Jars must stand above the hot bottom of a canner, with boiling water and steam free to move round them. Measured from the highest point of the bottom, on the pot's axis, the floor is a dome of 1004 mm radius that falls away outward and runs into a wall of 305 mm bore through a 16 mm corner radius. Seven 100 mm jars stand one in the middle and six on a 100 mm radius, the load is at most 160 N, the jars' standing face may be up to 10 mm above the datum, and 100,000 are needed a year.

A wire grid would need many welds, so one pressed disc of 2 mm aluminium 3003 does the job, with its feet embossed from the same sheet.

- **Feet:** eight, on a 100 mm radius, directly under the ring of outer jars. They stand on the dome where it has fallen 4.6 mm. At 6 mm deep they hold the plate 1.4 mm clear of the dome's top; 4 mm feet would leave it resting there.
- **Plate:** 284 mm across, which drops freely into the bore. With 160 N spread inside the ring of feet, bending is about 16 MPa before allowing for the holes.
- **Holes:** 48 of 10 mm, in four rings, let water and steam through. All lie clear of the feet's radii, so piercing does not weaken them.

The standing face is 3.4 mm above the datum. Tumbling takes off the burrs.

The part in CadQuery (millimetres):

```python
"""Rack."""

import math

import cadquery as cq

RACK_R, RACK_T, RACK_HOLE = 142, 2, 10
FEET = 8
FEET_R = 100
FOOT_H, FOOT_FLAT, FOOT_R, FOOT_BLEND = 6, 5, 20, 8
RACK_RINGS = [(35, FEET), (68, 2 * FEET), (FEET_R, FEET), (130, 2 * FEET)]


def pressed_rack(radius):
    """The disc with its embossed feet; its underside lies on z = 0."""
    rim = FOOT_R + FOOT_BLEND / 2
    slope = math.atan2(FOOT_H, FOOT_R - FOOT_FLAT)
    tangent = FOOT_BLEND * math.tan(slope / 2)

    def inner(r, angle):
        """A point on the bend beside the foot's flat."""
        return (
            FOOT_FLAT - tangent + r * math.sin(angle),
            FOOT_BLEND - FOOT_H - r * math.cos(angle),
        )

    def outer(r, angle):
        """A point on the bend beside the disc."""
        return (
            FOOT_R + tangent - r * math.sin(angle),
            -FOOT_BLEND + r * math.cos(angle),
        )

    r_in, r_out = FOOT_BLEND - RACK_T, FOOT_BLEND + RACK_T
    foot = (
        cq.Workplane("XZ")
        .moveTo(0, -FOOT_H)
        .lineTo(*inner(FOOT_BLEND, 0))
        .threePointArc(inner(FOOT_BLEND, slope / 2), inner(FOOT_BLEND, slope))
        .lineTo(*outer(FOOT_BLEND, slope))
        .threePointArc(outer(FOOT_BLEND, slope / 2), outer(FOOT_BLEND, 0))
        .lineTo(rim, 0)
        .lineTo(rim, RACK_T)
        .lineTo(*outer(r_out, 0))
        .threePointArc(outer(r_out, slope / 2), outer(r_out, slope))
        .lineTo(*inner(r_in, slope))
        .threePointArc(inner(r_in, slope / 2), inner(r_in, 0))
        .lineTo(0, RACK_T - FOOT_H)
        .close()
        .revolve(360, (0, 0), (0, 1))
    )
    feet = (
        cq.Workplane("XY")
        .polarArray(FEET_R, 0, 360, FEET)
        .eachpoint(lambda loc: foot.val().moved(loc))
    )
    disc = (
        cq.Workplane("XY")
        .circle(radius)
        .polarArray(FEET_R, 0, 360, FEET)
        .circle(rim)
        .extrude(RACK_T)
    )
    return disc.union(feet)


rack = pressed_rack(RACK_R)
for radius, count in RACK_RINGS:
    holes = (
        cq.Workplane("XY")
        .polarArray(radius, 180 / count, 360, count)
        .circle(RACK_HOLE / 2)
        .extrude(RACK_T)
    )
    rack = rack.cut(holes)

result = rack
```
